Under the flight board of a small quadcopter lies a lithium pouch cell, and the board's underside is full of soldered joints. If a sharp joint works through the pouch, the cell can short. Provide a barrier on the cell.

Datum: the centre of the cell's top face. The cell is 25 x 20 mm; its long edges are rounded with a 2.1 mm radius and its ends with 1.5 mm. The board's underside is 1.7 mm above. Joints are centred up to 6.9 mm from the datum lengthwise and 9.4 mm sideways. Foam pads will be stuck on top of the barrier and must hold the cell through it, so it may not slip. The cell gets warm in flight. 200,000 a year.

Polyester film insulates, resists a sharp solder point better than paper or foam, and stands the warmth of the cell. It is self-adhesive, so the foam pads above can hold the cell through it.

At 0.25 mm it is stiff enough to lie flat and takes little of the 1.7 mm gap: 1.45 mm is left for wires and pads.

The length of 22 mm covers the flat between the rounded ends and passes the centres of the outermost joints by 4.1 mm. The width of 19.2 mm reaches 9.6 mm from the centreline, just past the joints' centres at 9.4, so it has to be stuck on centrally. The corners are rounded to 1 mm. The outline is cut on a steel-rule die.

The model, in CadQuery:

```python
"""Insulating film."""

import cadquery as cq

FILM_L, FILM_W, FILM_T = 22, 19.2, 0.25
PAD_CORNER = 1

result = (
    cq.Workplane("XY")
    .rect(FILM_L, FILM_W)
    .extrude(FILM_T)
    .edges("|Z")
    .fillet(PAD_CORNER)
)
```
